This lid closes the dry electronics box of a pool robot at 3 m depth (30 kPa) and carries an upright pump motor whose impeller runs 0.7 mm clear of its housing. From the centre of the box's 108 × 202 mm opening (corner radius 9 mm), at rim level, x forward: a 3 mm O-ring lies 3.8 mm outside the opening; eighteen 3.5 mm screws stand at x ±65, y ±18, ±54, ±90, and at x −38.5, −2.5, 33.5, y ±112. The pump axis is at x 31: its mounting plate's top is 20 mm up, with screws at y ±32; a 26 mm cap with an O-ring is sealed 32 to 38 mm up; the pump housing sits 48 mm up on screws at y ±46, and its mouth, 94 mm up, fits round a guard fixed to the robot's body, 0.15 mm clear all round. A board hangs 8.4 mm below the rim on six screws at x −46 and −2, y 0 and ±84, and three M10 sockets pass at x 39, y 87, 65 and −76. Make 20,000 a year.

Water presses on about 116 × 210 mm inside the O-ring, some 730 N, so the lid must stay flat at its seal and keep the pump upright. I mould it in PC-ABS, stiff and tough, with 3 mm walls.

The pump motor needs height only in one place, so a tower of 54 × 108 mm rises there and the rest stays low. The tower stands near the front edge. As the plate behind it bows inward, it would lean, and the motor and the housing with it. The guard would hold the housing's mouth back, so that the leaning impeller could touch. Three gussets run from the rear edge up to the tower, 27 mm high where they meet it, and resist that.

Between screws the rim could lift off its O-ring. An upstand 8 mm high follows the cord all round, and each screw's ear is tied into it by two cheeks. A 3 mm deep skirt centres the lid in the box. Posts for the plate, the housing and the board are moulded on, with cored holes for thread-forming screws, and the cap's bore has a lead-in for its O-ring.

CAD program (CadQuery, mm):

```python
"""Box lid. An upstand over the O-ring keeps the rim flat between the screws; three gussets keep the pump's tower upright under the water's pressure.

Drawn in the robot's frame, x forward, y left, z up: the centre of the box's opening at rim level is at (-77, 0, 120).
"""

import math
import cadquery as cq

WALL, DRAFT, FINE_DRAFT = 2.5, 1.0, 0.6
SIDES = -1, 1
PILOT = {2.2: 1.8, 2.9: 2.4, 3.5: 2.9, 4.2: 3.5}  # cored holes for thread-forming screws, at the mouth
CLEAR = {2.2: 2.6, 2.9: 3.4, 3.5: 4.0, 4.2: 4.8}
FRONT_X = 156
WHEELBASE = 293.2  # with the gear sizes below, it gives the drive pinion's axis, from which the screws at the lid's two sides are placed
REAR_X = FRONT_X - WHEELBASE
MODULE = 1.5
PINION_TEETH = 15
RING_TEETH = 68
PINION_X = REAR_X + MODULE * (RING_TEETH - PINION_TEETH) / 2
BOX = (-131, -23, -101, 101, 9)
BOX_WALL = 3
BOX_TOP = 120
GROOVE_W = 4
GROOVE_AT = 3.8
BOX_PITCH, BOX_EAR = 36, 11
BOX_SCREWS = ([(x, k * BOX_PITCH / 2) for x in (BOX[0] - BOX_EAR, BOX[1] + BOX_EAR) for k in range(-5, 6, 2)]
              + [(PINION_X + k * BOX_PITCH / 2, side * (BOX[3] + BOX_EAR)) for k in (-1, 1, 3) for side in SIDES])
SHEET_T = 2
BOARD_X = -101
BOARD_Z = 111.6
BOARD_HOLES = [(x, y) for x in (-22, 22) for y in (-84, 0, 84)]
PORTS = {"keys": (-38, 87), "charge": (-38, 65), "sensor": (-38, -76)}  # M8 panel sockets to IEC 61076-2-104, each on an M10 x 1 thread
PUMP_X = -46
PUMP_Z = 138
PUMP_SCREW_Y = 32
CAP_D = 26
CAP_COLLAR_H = 12
CAP_SEAT_H = 6
TOWER_Z = 155
COWL_Z = 168
COWL_SCREW_Y = 46


def tan(degrees):
    return math.tan(math.radians(degrees))


def tilted(z, slope, x=0):
    """The plane through (x, 0, z) that rises toward the front by slope degrees."""
    return cq.Plane((x, 0, z), (1, 0, tan(slope)), (-tan(slope), 0, 1))


def pad(x, y, length, width, r=0):
    return x - length / 2, x + length / 2, y - width / 2, y + width / 2, r


def outline(plan, z, inset=0.0):
    """The rectangle plan (x0, x1, y0, y1, corner radius) at height z, moved inward by inset."""
    x0, x1, y0, y1, r = plan
    sketch = cq.Sketch().rect(x1 - x0 - 2 * inset, y1 - y0 - 2 * inset)
    if r:
        sketch = sketch.vertices().fillet(max(r - inset, 0.2))
    return sketch.moved(cq.Location(cq.Vector((x0 + x1) / 2, (y0 + y1) / 2, z)))


def skin(*sections):
    """A loft through sections."""
    return cq.Workplane("XY").placeSketch(*sections).loft(ruled=True)


def prism(plan, start, end, draft=DRAFT, inset=0.0):
    """An extrusion of the outline from height start to end; it narrows toward end by draft."""
    if not draft:
        return cq.Workplane("XY").placeSketch(outline(plan, start, inset)).extrude(end - start)
    return skin(outline(plan, start, inset), outline(plan, end, inset + abs(end - start) * tan(draft)))


def post(points, start, end, d, draft=FINE_DRAFT):
    """Round bosses or core pins at points, d across at height start; they narrow toward end by draft."""
    length = abs(end - start)
    cone = cq.Solid.makeCone(d / 2, d / 2 - length * tan(draft), length, cq.Vector(0, 0, start), cq.Vector(0, 0, end - start))
    return cq.Workplane("XY").pushPoints(points).eachpoint(lambda loc: cone.moved(loc))


def pilot(points, mouth, end, screw):
    """The cored holes for thread-forming screws, with their lead-in."""
    lead_in = post(points, mouth, mouth + math.copysign(0.6, end - mouth), PILOT[screw] + 0.8, 45)
    return post(points, mouth, end, PILOT[screw]).add(lead_in)


BOX_RIM = GROOVE_AT + GROOVE_W / 2 + 1.8
TOWER = pad(PUMP_X, 0, 54, 108, 14)
CAP_Z = PUMP_Z + SHEET_T
CAP_SEAT_Z = CAP_Z + CAP_COLLAR_H
CAP_AXIS = [(PUMP_X, 0)]
PUMP_SCREWS = [(PUMP_X, side * PUMP_SCREW_Y) for side in SIDES]
COWL_SCREWS = [(PUMP_X, side * COWL_SCREW_Y) for side in SIDES]
BOARD_SCREWS = [(BOARD_X + x, y) for x, y in BOARD_HOLES]

EAR_W, UPSTAND_H = 14, 8
GUSSET_Y, GUSSET_SLOPE = (-36, 0, 36), 20

top = BOX_TOP + BOX_WALL

# A screw's ear between two cheeks that run into the upstand
cheek = skin(outline(pad(-2.5, EAR_W / 2 - 1.4, 10, 2.2), top), outline(pad(-5.5, EAR_W / 2 - 1.4, 4, 1.9), top + UPSTAND_H - 1))
ear = prism((-7, 4.1, -EAR_W / 2, EAR_W / 2, 1.5), BOX_TOP, top, 0).union(cheek).union(cheek.mirror("XZ"))

# Plate, tower and upstand
lid = prism(BOX, BOX_TOP, top, 0, -BOX_RIM).union(prism(TOWER, top, TOWER_Z))
upstand = prism(BOX, top, top + UPSTAND_H, inset=-GROOVE_AT - 0.9).cut(prism(BOX, top, top + UPSTAND_H, -DRAFT, 1.3 - GROOVE_AT))
lid = lid.union(upstand)

for x, y in BOX_SCREWS:
    turn = 0 if x > BOX[1] else 180 if x < BOX[0] else math.copysign(90, y)
    lid = lid.union(ear.rotate((0, 0, 0), (0, 0, 1), turn).translate((x, y, 0)))

# Lip inside the box's opening
lid = lid.union(prism(BOX, BOX_TOP, BOX_TOP - 3, 10, 0.25).cut(prism(BOX, BOX_TOP, BOX_TOP - 3, 0, 2.4)))

# Gussets and the rib across them
below = cq.Workplane(tilted(top + 6, GUSSET_SLOPE, BOX[0])).rect(900, 900).extrude(-400)
for y in GUSSET_Y:
    gusset = prism((BOX[0] - GROOVE_AT, PUMP_X - 25, y - 1.1, y + 1.1, 0), top - 1, TOWER_Z, FINE_DRAFT)
    lid = lid.union(gusset.intersect(below))
lid = lid.union(prism((BOARD_X - 1, BOARD_X + 1, BOX[2] - GROOVE_AT, BOX[3] + GROOVE_AT, 0), top - 1, top + 6))

# Collar of the pump's cap and the cowl's bosses
lid = lid.union(post(CAP_AXIS, CAP_SEAT_Z + CAP_SEAT_H, TOWER_Z - 1, CAP_D + 5, -DRAFT))
lid = lid.union(post(COWL_SCREWS, COWL_Z, TOWER_Z - 1, 7.4, -DRAFT))

# The tower's room, and the bore that the pump cap's O-ring seals in, with its lead-in
lid = lid.cut(prism(TOWER, BOX_TOP - 4, TOWER_Z - BOX_WALL, inset=BOX_WALL - 0.1))
lid = lid.cut(post(CAP_AXIS, CAP_SEAT_Z, CAP_SEAT_Z + CAP_SEAT_H, CAP_D + 0.2))
lid = lid.cut(post(CAP_AXIS, CAP_SEAT_Z, CAP_SEAT_Z + 1.2, CAP_D + 1.4, 30))

# Bosses for the pump and the board
lid = lid.union(post(PUMP_SCREWS, PUMP_Z + SHEET_T, TOWER_Z - 1, 7.4, -DRAFT))
lid = lid.union(post(BOARD_SCREWS, BOARD_Z, BOX_TOP + 1, 6, -DRAFT))

# Screw holes and ports
lid = lid.cut(pilot(PUMP_SCREWS, PUMP_Z + SHEET_T, TOWER_Z - WALL, 3.5))
lid = lid.cut(pilot(COWL_SCREWS, COWL_Z, TOWER_Z, 3.5))
lid = lid.cut(pilot(BOARD_SCREWS, BOARD_Z, BOX_TOP + 0.6, 2.9))
plate = cq.Workplane("XY", origin=(0, 0, BOX_TOP))
lid = lid.cut(plate.pushPoints(BOX_SCREWS).circle(CLEAR[3.5] / 2).extrude(BOX_WALL))
lid = lid.cut(plate.pushPoints(list(PORTS.values())).circle(10.2 / 2).extrude(BOX_WALL))

result = lid
```
